Elbow piece of a cartoon robot's rigid left arm, ten a year. Datum: elbow axis; "out" is from the robot's middle.

- An M10 x 55 screw on the axis clamps it to a frame face at out 235, through a 42 mm hole in the chest. The chest's skin is at out 248, the backpack's at 255 beside the upper arm.
- Shoulder: its end face lies 148 up a line leaning 40 degrees back from upright, with a socket 100.6 x 44.6, 12 deep, centred at out 288.5.
- Wrist: its face is 109 ahead, with a spigot 100 x 44 x 12 centred at out 289, and M4 threads 103 ahead, at ±42, reached from inboard. Its tube runs back to 36.5 from the axis. The 8.5 mm head of a screw in its end, centred 23.5 below the axis, reaches back to 31.5, and to 3.5 when the hand is pushed in.
- A 3 mm cable leaves to the chest 11 ahead, 46 below.
- A snap cap covers the screw: plug 25.4, barbs 27.4, 18.4 to 19.5 deep.

A child's 200 N acts down, up to 254 ahead.

The forearm must be hollow for wrist tube and cable, yet carry a child. I print it in PA12 with 3 mm walls, upper arm and forearm as one, so the elbow has no seam.

The forearm is 148 mm high and spans out 252 to 328; the upper arm spans 259 to 318. Both clear the skins beside them by 4 mm. At the elbow, 200 N x 254 mm is 51 N m, which gives only about 1 MPa in so deep a box.

A 34 mm boss runs through the chest's hole to the frame, so the M10 screw clamps boss on metal and never squeezes the shell. The screw's seat lies at out 268, deep in a 26 mm bore with a 28 mm groove for the cap's barbs. When the hand is pushed in, the head of the wrist's screw passes 2.25 mm under the boss.

A hollow spigot, 100 x 44 x 12, enters the shoulder. A collar at the front takes the wrist's with 0.3 mm of play, and two screw seats open inboard, out of sight. The cable has a 12 mm hole.

The model, in CadQuery:

```python
"""Left arm. Upper arm and forearm as one, about the elbow; the forearm points along -x, y is up, and z is "out", counted from the robot's middle."""

import cadquery as cq

ENDS = (1, -1)  # the upper and the lower wrist screw
PRINT_WALL = 3
PLUG_PLAY = 0.3
UPPER_ARM = 216
ARM_ANGLE = 40
ARM_IN, ARM_OUT, UPPER_OUT, FOREARM_IN, ARM_EDGE, ARM_END_R = 259, 328, 318, 252, 8, 3  # 4 clear of backpack and chest
SHOULDER_END = 68
UPPER_R = 69
FOREARM_R = 74
FOREARM_L = 109
ARM_BOSS, ARM_SEAT, ARM_BORE, SPIGOT = 34, 268, 26, (44, 100, 12)
HAND_X = 289
CAP_FINGER = 18
CAP_BARB = 0.7
WRIST_SCREW_X, WRIST_SCREW_SEAT, ARM_CABLE, ARM_CABLE_D = 42, 259, (-11, -46), 12
PLATE_T = 5
POST = 20
POST_X = 220
SIDE_IN = POST_X + POST / 2
CLEAR = {3: 3.4, 4: 4.5, 5: 5.5, 6: 6.6, 8: 9, 10: 11}


def discs(d, points, start, end):
    return cq.Workplane("XY", origin=(0, 0, start)).pushPoints(points).circle(d / 2).extrude(end - start)


def turned(*corners):
    """Revolves (radius, z) corners about z."""
    return cq.Workplane("XZ").polyline(corners).close().revolve(360, (0, 0, 0), (0, 1, 0))


def about_elbow(body, angle):
    return body.rotate((0, 0, 0), (0, 0, 1), angle)


def limb(r, length, inner, outer, inset=0, end_r=0):
    """Round about the origin, and cut square at x = length."""
    w, end = r - inset, length - inset
    block = (
        cq.Workplane("XY", origin=(0, 0, inner + inset))
        .moveTo(0, -w)
        .lineTo(end, -w)
        .lineTo(end, w)
        .lineTo(0, w)
        .threePointArc((-w, 0), (0, -w))
        .close()
        .extrude(outer - inner - 2 * inset)
        .edges("(<Z or >Z) and (not >X)")
        .fillet(ARM_EDGE - inset)
    )
    if end_r > inset:
        block = block.faces(">X").edges().fillet(end_r - inset)
    return block


def bolt_boss():
    """It passes through the chest and seats on the frame's side plate; the bolt's head lies deep inside."""
    return turned((0, SIDE_IN + PLATE_T), (ARM_BOSS / 2 - 1, SIDE_IN + PLATE_T), (ARM_BOSS / 2, SIDE_IN + PLATE_T + 1), (ARM_BOSS / 2, ARM_OUT - 1), (0, ARM_OUT - 1))


def bolt_way():
    r, groove, barb = ARM_BORE / 2, ARM_BORE / 2 + CAP_BARB + PLUG_PLAY, ARM_OUT - CAP_FINGER
    bore = turned((0, ARM_SEAT), (r, ARM_SEAT), (r, barb - 5), (groove, barb - 4), (groove, barb - 0.5), (r, barb), (r, ARM_OUT - 1), (r + 1, ARM_OUT), (0, ARM_OUT))
    return bore.union(discs(CLEAR[10], [(0, 0)], 0, ARM_SEAT))


def spigot(start, end, z, grow=0):
    """Points along x, from start to end."""
    return (
        cq.Workplane("YZ", origin=(start, 0, z))
        .rect(SPIGOT[1] + 2 * grow, SPIGOT[0] + 2 * grow)
        .extrude(end - start)
        .edges("|X")
        .fillet(8 + grow)
    )


UPPER_MID = (ARM_IN + UPPER_OUT) / 2
WRIST_SCREWS = [(SPIGOT[2] / 2 - FOREARM_L, e * WRIST_SCREW_X) for e in ENDS]  # in the forearm's inboard face

upper, fore, reach = 90 - ARM_ANGLE, 180, UPPER_ARM - SHOULDER_END

arm = about_elbow(limb(UPPER_R, reach, ARM_IN, UPPER_OUT), upper).union(
    about_elbow(limb(FOREARM_R, FOREARM_L, FOREARM_IN, ARM_OUT, 0, ARM_END_R), fore)
)
arm = (
    arm.cut(about_elbow(limb(UPPER_R, reach, ARM_IN, UPPER_OUT, PRINT_WALL), upper))
    .cut(about_elbow(limb(FOREARM_R, FOREARM_L, FOREARM_IN, ARM_OUT, PRINT_WALL, ARM_END_R), fore))
    .union(bolt_boss())
    .cut(bolt_way())
)

# the upper arm's spigot
plug = spigot(reach, reach + SPIGOT[2], UPPER_MID).faces(">X").edges().chamfer(1)
arm = arm.union(about_elbow(plug, upper)).cut(
    about_elbow(spigot(reach - PRINT_WALL - 1, reach + SPIGOT[2], UPPER_MID, -PRINT_WALL), upper)
)

# a collar behind the forearm's end wall, which takes a spigot
arm = (
    arm.union(discs(SPIGOT[2] - 1, WRIST_SCREWS, FOREARM_IN + PRINT_WALL, HAND_X))
    .union(about_elbow(spigot(FOREARM_L - SPIGOT[2], FOREARM_L, HAND_X, PLUG_PLAY + PRINT_WALL), fore))
    .cut(about_elbow(spigot(FOREARM_L - SPIGOT[2], FOREARM_L, HAND_X, PLUG_PLAY), fore))
)

# wrist screws and cable
arm = (
    arm.cut(discs(CLEAR[4], WRIST_SCREWS, FOREARM_IN, HAND_X))
    .cut(discs(8, WRIST_SCREWS, FOREARM_IN, WRIST_SCREW_SEAT))
    .cut(discs(ARM_CABLE_D, [ARM_CABLE], FOREARM_IN, FOREARM_IN + PRINT_WALL))
)

result = arm
```
